One actuator has to move two bell cranks in step, 450 mm apart, inside a flat housing on a towing robot. Take the front crank's joint as datum, with the pins it works lowered. Both joints are 8 mm shoulder screws and swing on 33.5 mm arms, so at mid-stroke they dip to 9.5 mm above the housing's floor. The actuator pushes and pulls with 700 N over 30 mm. It acts through a fork whose two M6 threads lie 79 and 95 mm behind the datum and 17 mm above it; the fork sits against the inboard side, with the force 20 mm further inboard. A sensor 2.5 mm off the outboard side, 102 mm behind the datum and above the joints' line, must see steel only in the last 2 mm of lowering. 1,000 a year.

The room under the joints sets the width. At mid-stroke they are 9.5 mm above the floor, so the bar is 16 mm wide and clears it by 1.5 mm.

The offset force sets the thickness. It acts 25 mm from the middle of a 10 mm plate: 700 N x 25 mm = 17.5 Nm, or 66 MPa if one 16 x 10 mm section took it all. The force's height of 17 mm adds up to 28 MPa, and the direct pull is only 9 MPa across an eye.

A lug rises from the bar to carry the fork. Its rear edge lies 104 mm behind the front eye, so it covers the sensor's axis just as the last 2 mm begin. The fork's screws are countersunk on the outboard side, as a raised head would strike the sensor.

The link is laser-cut from S355 plate, which needs no tooling. The two eyes are then reamed to 8 mm, because play there would let the cranks fall out of step. Zinc plating, masked at the eyes, keeps rust off.

CAD program (CadQuery, mm):

```python
"""Link. X runs rearward, Y up and Z outboard.

The origin lies on the inboard side, on the line through both eyes, 183 mm behind the front eye.
"""

import math
import cadquery as cq

CLEAR = {3: 3.4, 4: 4.5, 5: 5.5, 6: 6.6, 8: 9, 10: 11}
PIN_Y = 225
STROKE = 27
CRANK_Y = 27
CRANK_Z = 351
CRANK_ARM = 33.5
CRANK_EYE = 16
LINK_T = 10
SWING = math.degrees(math.atan(STROKE / 2 / CRANK_Y))  # each way from the middle
PUSH = 2 * CRANK_ARM * math.sin(math.radians(SWING))  # the link's travel
SHOULDER_D = 8
ACTUATOR_Z = 338
ACTUATOR_REAR = 130
ACTUATOR_L = 200
JAW_SCREWS = (18, 34)  # ahead of the eye of the actuator's rod


def cos(angle):
    return math.cos(math.radians(angle))


def countersink(part, places, size):
    """Clearance holes with 90 degree seats for ISO 10642 heads, from the part's current workplane."""
    return part.pushPoints(places).cskHole(CLEAR[size], 2 * 1.12 * size, 90)


PIN_YS = (-PIN_Y, PIN_Y)
LINK_Z = CRANK_Z - CRANK_ARM * cos(SWING)
LINK_YS = [y + CRANK_Y + PUSH / 2 for y in PIN_YS]
ROD_EYE = ACTUATOR_REAR - ACTUATOR_L
LUG_Y = ROD_EYE - sum(JAW_SCREWS) / 2  # where the link carries the fork

lug = ACTUATOR_Z - LINK_Z
screws = [(ROD_EYE - y, lug) for y in JAW_SCREWS]
bar = (
    cq.Workplane("XY")
    .center(sum(LINK_YS) / 2, 0)
    .slot2D(LINK_YS[1] - LINK_YS[0] + CRANK_EYE, CRANK_EYE)
    .extrude(LINK_T)
)
link = (
    cq.Workplane("XY")
    .polyline([(LUG_Y - 24, 0), (LUG_Y + 17, 0), (LUG_Y + 17, lug + 10), (LUG_Y - 17, lug + 10)])
    .close()
    .extrude(LINK_T)
    .edges("|Z")
    .edges(">Y")
    .fillet(5)
    .union(bar)
    .faces(">Z")
    .workplane(origin=(0, 0, LINK_T))
    .pushPoints([(y, 0) for y in LINK_YS])
    .hole(SHOULDER_D)
)
link = countersink(link, screws, 6)

result = link
```
